Road wheel for a small four-wheel-drive climbing toy.
- Tyre: a rubber ring of 4.4 mm round cord, 49.2 mm inside when free. It should measure about 58 mm outside when fitted, and must not roll off sideways when the wheel scrapes up a step.
- Axle: steel hexagon bar, 3 mm across flats. Its end lies 50 mm from the car's middle.
- The tyre's centre is 49 mm from the middle. A sprocket or spacer on the axle ends at 43 mm, and the chain reaches out to 40.6 mm.
- Nothing may stand out beyond 65 mm from the middle.
- Load: 13 N upward at the tyre, and drive torque up to 95 mN m if the other wheels slip.
- Children push it on by hand, with no fastener, and can pull it off again.
- 400,000 a year.

Keeping a round tyre on normally means a groove, and a groove means slides in the mould. At 400,000 a year I prefer a tool that simply opens. The rim is 50 mm across and stretches the tyre slightly; six tabs on the outer edge and six on the inner stand 1.2 mm above it. They are staggered, so no tab lies behind another, and the parting line steps between them.

The wheel is ABS, with a 1.5 mm disc, six windows and six ribs that run from the hub to a 1.6 mm rim. The hub reaches in to 43.1 mm, just short of the sprocket, and holds 6.9 mm of the bar. Corners of the hexagon carry the torque; three short crush ribs at the blind end only keep the wheel on. A three-finned cap decorates the outside and ends 57.5 mm from the car's middle.

The model, in build123d:

```python
"""Wheel. Z points outward from the tyre's middle plane. The staggered tabs need no side cores."""

from math import cos, radians, sin, tan
from build123d import *

DRAFT = 0.75
LEAN = tan(radians(DRAFT))
LEAD_IN = 0.3
HEX_BORE = 3.08
SHAFT_L = 100
HUB_D = 6.4
CRUSH_BORE, CRUSH_RIB_D, CRUSH_RIB_L, CRUSH_NOSE = 2.86, 0.5, 1.8, 0.6
WHEEL_Y = 49
SPOKES = 6
RIM_R, RIM_WALL, RIM_HALF_W, DISC = 25, 1.6, 2.8, 1.5
TAB_R, TAB, OUTER_TAB_ARC, INNER_TAB_ARC, SPOKE_ARC = 26.2, 1, 13, 34, 20
SPOKE_W, WINDOW_IN, WINDOW_OUT, SPOKE_HOLE_R, SPOKE_HOLE_D = 6.8, 11.2, 20.8, 20.6, 1.2
WHEEL_RIB, HUB_IN = 1.2, 5.9
CAP_RING_R, CAP_RING_H, CAP_WALL, CAP_ARC_R, CAP_ARC_H, FIN_R, FIN_H = 5.6, 3, 1.2, 8.4, 0.8, 7.8, 5.7


def polar(r, angle):
    return r * cos(radians(angle)), r * sin(radians(angle))


def rod(d, z0, z1, at=(0, 0), taper=0):
    """A round from z0 to z1 that narrows by taper on its way."""
    with BuildPart(mode=Mode.PRIVATE) as p:
        with BuildSketch(Plane.XZ):
            Polygon((0, z0), (d / 2, z0), (d / 2 - abs(z1 - z0) * tan(radians(taper)), z1), (0, z1), align=None)
        revolve(axis=Axis.Z)
    return Pos(*at) * p.part


def profile(points):
    """The polygon through (x, y) or (x, y, radius) corners."""
    corners = [(*p, 0)[:3] for p in points]
    face = Face(Wire.make_polygon([(x, y) for x, y, _ in corners]))
    for x, y, radius in corners:
        if radius:
            face = face.fillet_2d(radius, [face.vertices().sort_by_distance((x, y))[0]])
    return face


def prism(points, plane, start, end):
    """The profile on a plane, from start to end along the plane's normal."""
    return Solid.extrude(plane.offset(start) * profile(points), plane.z_dir * (end - start))


def sector(points, start, arc):
    """The section (r, z) turned about Z through an arc that begins at the angle start."""
    return Solid.revolve(Rot(0, 0, start) * (Plane.XZ * profile(points)), arc, Axis.Z)


def lead_in(d, z, way, at=(0, 0)):
    """The chamfer at the mouth z of a bore that runs the given way."""
    return Solid.make_cone(d / 2 + LEAD_IN, d / 2 - LEAD_IN, 2 * LEAD_IN, Plane((*at, z), z_dir=(0, 0, way)))


def crush_ribs(bore, count, start, end):
    """Ribs round Z that stand in to the bore from start to end, where a nose leads in."""
    r, nose = CRUSH_RIB_D / 2, CRUSH_NOSE if end > start else -CRUSH_NOSE
    rib = sector([(0, start), (r, start), (r, end), (r / 3, end + nose), (0, end + nose)], 0, 360)
    return [Rot(0, 0, 90 + 360 * k / count) * Pos(bore / 2 + r, 0) * rib for k in range(count)]


def hex_socket(mouth, end, draft=0, rib_l=CRUSH_RIB_L):
    """Push seat for the hexagon bar, with its lead-in and the crush ribs at its end."""
    inward = 1 if end > mouth else -1
    with BuildPart(mode=Mode.PRIVATE) as p:
        with BuildSketch(Plane.XY.offset(end)):
            RegularPolygon(HEX_BORE / 2, 6, major_radius=False)
        extrude(amount=mouth - end, taper=-draft)
        add(crush_ribs(CRUSH_BORE, 3, end, end - inward * rib_l), mode=Mode.SUBTRACT)
        add(lead_in(HEX_BORE + LEAD_IN, mouth, inward))
    return p.part


w, step, lean = RIM_HALF_W, 360 / SPOKES, 2 * RIM_HALF_W * LEAN
inside = RIM_R - RIM_WALL
with BuildPart() as p:
    # Disc with its windows
    with BuildSketch(Plane.XY.offset(w - DISC)):
        Circle(inside + 0.5)
        with BuildSketch(mode=Mode.PRIVATE) as window:
            apex = SPOKE_W / 2 / sin(radians(step / 2))
            Polygon((apex, 0), Vector(apex, 0) + polar(30, -step / 2), Vector(apex, 0) + polar(30, step / 2), align=None)
            Circle(WINDOW_OUT, mode=Mode.INTERSECT)
            Rectangle(2 * WINDOW_IN, 30, mode=Mode.SUBTRACT)
            fillet(window.vertices(), 1.2)
        with PolarLocations(0, SPOKES, step / 2):
            add(window.sketch, mode=Mode.SUBTRACT)
    extrude(amount=DISC)

    # Rim: under each tab it is drafted away from that tab
    for k in range(SPOKES):
        at = k * step
        add(sector([(inside, w), (inside + lean, -w), (RIM_R - lean, -w), (RIM_R, w)], at - SPOKE_ARC / 2, SPOKE_ARC))
        add(sector([(inside, w), (inside + lean, -w), (RIM_R, -w), (RIM_R - lean, w)], at + SPOKE_ARC / 2, step - SPOKE_ARC))
        add(sector([(RIM_R - 1, w), (RIM_R - 1, w - TAB), (TAB_R, w - TAB), (TAB_R, w)], at - OUTER_TAB_ARC / 2, OUTER_TAB_ARC))
        add(sector([(RIM_R - 1, -w), (TAB_R, -w), (TAB_R, TAB - w), (RIM_R - 1, TAB - w)], at + (step - INNER_TAB_ARC) / 2, INNER_TAB_ARC))

    # Hub and ribs on the inner side
    add(rod(HUB_D, w - DISC, -HUB_IN, taper=DRAFT))
    rib = prism([(2, w - DISC), (2, 1 - HUB_IN), (inside + 0.5, 1 - w), (inside + 0.5, w - DISC)], Plane.XZ, -1, 1)
    rib &= prism([(-WHEEL_RIB / 2 - 0.1, w), (-WHEEL_RIB / 2 + 0.05, -HUB_IN), (WHEEL_RIB / 2 - 0.05, -HUB_IN), (WHEEL_RIB / 2 + 0.1, w)], Plane.YZ, 0, RIM_R)
    with PolarLocations(0, SPOKES):
        add(rib)
    add(hex_socket(-HUB_IN, SHAFT_L / 2 - WHEEL_Y), mode=Mode.SUBTRACT)
    add([rod(SPOKE_HOLE_D, w, w - 0.6, polar(SPOKE_HOLE_R, k * step)) for k in range(SPOKES)], mode=Mode.SUBTRACT)

    # Three-finned cap on the outer side
    add(sector([(CAP_RING_R - CAP_WALL, w), (CAP_RING_R, w), (CAP_RING_R - 0.1, w + CAP_RING_H), (CAP_RING_R - CAP_WALL + 0.1, w + CAP_RING_H)], 0, 360))
    fin = prism([(1.4, w), (FIN_R, w), (FIN_R - 0.4, w + 1.5), (3.4, w + FIN_H), (1.6, w + FIN_H)], Plane.XZ, -1, 1)
    fin &= prism([(-CAP_WALL / 2 - 0.05, w), (CAP_WALL / 2 + 0.05, w), (CAP_WALL / 2 - 0.05, w + FIN_H), (-CAP_WALL / 2 + 0.05, w + FIN_H)], Plane.YZ, 0, RIM_R)
    with PolarLocations(0, 3):
        add(fin)
    add([sector([(CAP_ARC_R - CAP_WALL, w), (CAP_ARC_R, w), (CAP_ARC_R, w + CAP_ARC_H), (CAP_ARC_R - CAP_WALL, w + CAP_ARC_H)], 120 * k + 28, 64) for k in range(3)])

result = p.part
```
